- Covers the left side of a lift arm; a mirrored half covers the right. Rubber edging closes the seam along the top.
- Datum: the head pivot on the arm's middle plane. The arm runs along −x, and the tail pivot is at x = −1,190.
- Each pivot pin ends 59 mm left of the middle plane, with an M8 thread.
- A post head and a carriage yoke, each 100 mm wide, enter at head and tail. The arm swings 81° against them.
- Screw heads inside reach 57 mm from the middle plane and 56 mm above the pivots.
- The post's round top reaches 62 mm from the head pivot. A levelling rod runs inside from post to yoke; its eyes, 15 mm thick on the middle plane, reach 65 mm from the pivots.
- A 49 mm wide jack enters from below, pinned at (−286, −60).
- A 28 mm conduit fitting leaves downward at x = −1,085.
- Indoors, with hand contact.
- 250 a year.

This is a shallow tray over 1.3 m long. At 250 a year a vacuum-forming tool pays and an injection tool doesn't, so it is formed from ABS sheet. Drawn 59 mm deep, 0.20 m² of face becomes 0.37 m² of casing, and the sheet thins 1.8 times on average. The 3 mm wall therefore takes a sheet of 5 to 6 mm; 3 mm sheet would end at about 1.6 mm. The wall comes out uneven, so the flange must be measured on the first formings, for the edging's grip and the room inside.

The face lies on the ends of the two pins, its outside 62 mm from the middle plane. Two 9 mm holes take the screws, so the arm needs no brackets. The ends have a 69 mm radius about the pivots, which clears the screw heads. The levelling rod's eyes come closest, 3.5 mm under the flange and 2 mm under the edging. Below the jack's pin the outline drops in a knee, and the casing is 176 mm deep there.

The walls have 2.6° of draft. Along the top the flange reaches to 3 mm from the middle plane, for the edging. It is routed back to 53 mm where post, jack and yoke pass, and to 26 mm along the rest of the underside, where the conduit leaves.

The model, in FreeCAD:

```python
"""Left casing."""

import math
import FreeCAD as App
import Part
from FreeCAD import Vector

X = Vector(1, 0, 0)
Y = Vector(0, 1, 0)
Z = Vector(0, 0, 1)
CLEAR = {3: 3.4, 4: 4.5, 5: 5.5, 6: 6.6, 8: 9, 10: 11, 12: 12.5}
ARM_L = 1190
CASING_HALF, CASING_T, CASING_R, CASING_KNEE = 62, 3, 69, (-250, -107)
CASING_SEAM, CASING_LIP, CASING_UNDER, CASING_DRAFT = 3, 53, 26, 2.6
CASING_TOP_END, CASING_UNDER_X, CASING_WRAP = -ARM_L + 45, (-ARM_L + 60, -430), 62


def heading(angle):
    """The direction in x and z at that angle from x."""
    return Vector(math.cos(math.radians(angle)), 0, math.sin(math.radians(angle)))


def casing_outline(r, y, grow=0):
    """Two round ends, a straight back and a knee at the jack; r is the radius of the ends.

    The wire lies at y and is offset outward by grow.
    """
    head, tail = Vector(0, 0, 0), Vector(-ARM_L, 0, 0)
    knee = Vector(CASING_KNEE[0], 0, CASING_KNEE[1] + CASING_R - r)
    normals = []
    for c, s in ((head, 1), (tail, -1)):
        d = knee - c
        normals.append(heading(math.degrees(math.atan2(d.z, d.x) + s * math.acos(r / d.Length))))
    n0, n1 = normals
    bend = knee - (n0 + n1) * (r / (1 + n0.dot(n1)))  # centre of the knee's rounding
    middle = (n0 + n1).normalize()

    radius = r + grow
    head, tail, bend = [c + Y * y for c in (head, tail, bend)]
    back = [tail + Z * radius, head + Z * radius]
    front = [head + n0 * radius, bend + n0 * radius]
    rear = [bend + n1 * radius, tail + n1 * radius]
    curves = [
        Part.LineSegment(*back),
        Part.Arc(back[1], head + X * radius, front[0]),
        Part.LineSegment(*front),
        Part.Arc(front[1], bend + middle * radius, rear[0]),
        Part.LineSegment(*rear),
        Part.Arc(rear[1], tail - X * radius, back[0]),
    ]
    return Part.Wire([c.toShape() for c in curves])


def casing_body(wall, past=0):
    """The right half as a solid, less wall, and open toward +y."""
    depth, lean = CASING_HALF - CASING_SEAM - wall + past, math.tan(math.radians(CASING_DRAFT))
    r = CASING_R - wall + wall * lean
    y = wall - CASING_HALF
    body = Part.makeLoft([casing_outline(r, y), casing_outline(r, y + depth, depth * lean)], True, True)
    rim = [e for e in body.Edges if e.CenterOfMass.y < y + 0.1]
    return body.makeFillet(7 - wall, rim)


def casing_trims():
    """Regions in x and z where the flange is cut down, each with the distance from the arm's middle at which it then ends."""
    wrap = heading(90 - CASING_WRAP) * 120
    head = [(0, 0), (wrap.x, wrap.z), (120, -140), (CASING_UNDER_X[1], -140), (CASING_UNDER_X[1], 0)]
    tail = [(CASING_TOP_END, 0), (CASING_TOP_END, 100), (-ARM_L - 100, 100), (-ARM_L - 100, -140), (CASING_UNDER_X[0], -140), (CASING_UNDER_X[0], 0)]
    under = [(-ARM_L, -140), (-300, -140), (-300, -20), (-ARM_L, -20)]
    return [(under, CASING_UNDER), (head, CASING_LIP), (tail, CASING_LIP)]


def make_right_casing():
    casing = casing_body(0).cut(casing_body(CASING_T, 1))
    for corners, end in casing_trims():
        points = [Vector(x, 0, z) for x, z in corners + corners[:1]]
        region = Part.Face(Part.makePolygon(points))
        casing = casing.cut(region.extrude(Y * -end))  # open for the post, the jack and the yoke
    for x in (0, -ARM_L):
        casing = casing.cut(Part.makeCylinder(CLEAR[8] / 2, CASING_T, Vector(x, -CASING_HALF, 0), Y))
    return casing.removeSplitter()


right = make_right_casing()
result = right.mirror(Vector(0, 0, 0), Y)
Part.show(result)
```
